- The belly and wheel arches of a rover's drive pod. It keeps mud and stones off the motor.
- Datum: the motor's axis (u along the rover, v up) and the pod's middle plane.
- Two wheels of 305 mm radius at u ±495, v −220. Each may shift 22 mm outward along the line from the motor. Leave 30 mm for mud.
- The drive's mounting plate has a 125 mm radius about the axis.
- Side plates stand 112 mm each side of the middle plane. The outer one follows this skin's edge; the inner one reaches on below it, behind the wheels. Each is riveted to a 3 mm rim, 25 mm wide, that is welded along the inside of this skin's edge. An access cover on the outer plate has corners at (±57, −206) and (±243, 85), and needs a 20 mm border.
- The top skin's noses are 3 mm thick, outer faces at u ±715, from v 65 up. Their 5 mm rivets sit at v 83, on the middle plane and 94 mm each side.
- A fan bracket with two M4 screws, 40 mm apart across the pod, stands at u 332, 60 mm off the middle plane toward the outer side plate, on a floor that rises 19° outward.
- The ground is at v −525; stay 240 mm above it.
- 20 a year.

Seams under a wheel arch collect mud, so the whole belly is one strip of 3 mm 5052, 224 mm wide and nearly 1.9 m long before folding. Eight straight folds with a 4 mm inside radius shape it, which needs only a laser and a brake.

The arches peak at v 142 over the wheels. The closest face is 35 mm from the tyre, also with the axle shifted. Between the wheels the skin drops to a flat keel at v −255, 270 mm over the ground. That leaves the border round the access cover, and the sloping sides pass 182 mm from the motor's axis, clear of the mounting plate.

Each end turns up 26 mm inside the nose of the top skin. Water running down the nose then drips off outside the joint. The six rivet holes there are drilled after welding, to match. Two 5.4 mm holes take clinch nuts for the fan bracket, so no loose nuts sit in the mud.

CAD program (CadQuery, mm):

```python
"""Under skin. x is u, y is v (up), and z runs from the pod's middle plane toward the outer side plate."""

import math
import cadquery as cq

CLINCH_HOLE = {4: 5.4, 5: 6.4, 6: 8.7}
SKIN_T = 3
CASE_T = 5
BEND_R = {2: 2, 3: 4, 4: 5, 5: 5}
EDGE_BREAK, SHORT_EDGE = 0.3, 20  # the cut edges of large sheets that a hand reaches are brushed to this break before folding; small pieces are tumbled
POD_IN, POD_OUT = 358, 590
WALL_W, SIDE_W = POD_IN + CASE_T, POD_OUT - SKIN_T
POD_MID = (WALL_W + SIDE_W) / 2
KEEL = (54, -255)
KNEE = (265, 67)
ARCH = (487, 142)
CHIN = (715, 65)
RIVET_HOLE = 5.1
NOSE_LAP, NOSE_RIVET_V, NOSE_RIVET_W = 92, 83, (-94, 0, 94)  # the under skin turns up inside each nose
POD_FAN_AT = (60, 535)  # along the wheel arch from the knee, and out from the rover's middle plane, like POD_IN and POD_OUT: it blows over the motor's fins
FAN_FEET = [(12, -20), (12, 20)]


def mirrored(points):
    return [(-p[0], *p[1:]) for p in reversed(points)]


def symmetric(points):
    return [*points, *mirrored(points)]


def heading(a, b):
    return (cq.Vector(*b[:2]) - cq.Vector(*a[:2])).normalized()


def left_of(way):
    return cq.Vector(-way.y, way.x)


def turn(a, b, c):
    """The angle in radians by which the line a, b, c turns left at b."""
    u, v = heading(a, b), heading(b, c)
    return math.atan2(u.cross(v).z, u.dot(v))


def place(a, b, along, aside=0):
    """The point at a distance from a toward b, moved to the left."""
    way = heading(a, b)
    p = cq.Vector(*a[:2]) + way * along + left_of(way) * aside
    return (p.x, p.y)


def shifted(a, b, c, distance):
    """The corner b, when both its sides move to the left."""
    p = cq.Vector(*b[:2]) + left_of(heading(a, b)) * distance - heading(a, b) * (distance * math.tan(turn(a, b, c) / 2))
    return (p.x, p.y)


def outline(section, points):
    """A closed wire through the points, from a sharp first one; a third number rounds that corner."""
    section = section.moveTo(*points[0])
    for a, b, c in zip(points, points[1:], [*points[2:], points[0]]):
        if len(b) > 2:
            reach = b[2] * math.tan(abs(turn(a, b, c)) / 2)
            section = section.lineTo(*place(b, a, reach)).tangentArcPoint(place(b, c, reach), relative=False)
        else:
            section = section.lineTo(*b)
    return section.close()


def bent(section, line, t):
    """The section of a bent sheet: one face on the line, the thickness to its left."""
    near, far = [line[0]], [place(line[0], line[1], 0, t)]
    for a, b, c in zip(line, line[1:], line[2:]):
        radius, left = BEND_R[t], turn(a, b, c) > 0
        near.append((*b, radius + t * left))
        far.append((*shifted(a, b, c, t), radius + t * (not left)))
    return outline(section, [*near, line[-1], place(line[-1], line[-2], 0, -t), *far[::-1]])


def is_cut_edge(edge):
    """The long edges of both sides and of the nose laps; round holes and bend lines stay as they are."""
    along_side = edge.BoundingBox().zlen < 1
    on_lap = abs(edge.Center().y - NOSE_LAP) < 0.01
    return edge.Length() > SHORT_EDGE + 0.1 and (along_side or on_lap)


UNDER_LINE = symmetric(mirrored([KEEL, KNEE, ARCH, (CHIN[0] - SKIN_T, CHIN[1] + 1), (CHIN[0] - SKIN_T, NOSE_LAP)]))
HALF_W = SIDE_W - POD_MID

skin = bent(cq.Workplane("XY", origin=(0, 0, -HALF_W)), UNDER_LINE, SKIN_T).extrude(2 * HALF_W)

nose_holes = (
    cq.Workplane("YZ", origin=(CHIN[0] - 2 * SKIN_T, 0, 0))
    .pushPoints([(NOSE_RIVET_V, w) for w in NOSE_RIVET_W])
    .circle(RIVET_HOLE / 2)
    .extrude(2 * SKIN_T)
)

pod_fan = cq.Plane(
    origin=(*place(KNEE, ARCH, POD_FAN_AT[0], SKIN_T), POD_FAN_AT[1] - POD_MID),
    xDir=heading(KNEE, ARCH),
    normal=left_of(heading(KNEE, ARCH)),
)
fan_holes = cq.Workplane(pod_fan).pushPoints(FAN_FEET).circle(CLINCH_HOLE[4] / 2).extrude(-SKIN_T)

result = (
    skin.cut(nose_holes)
    .cut(nose_holes.mirror("YZ"))
    .cut(fan_holes)
    .edges()
    .filter(is_cut_edge)
    .chamfer(EDGE_BREAK)
)
```
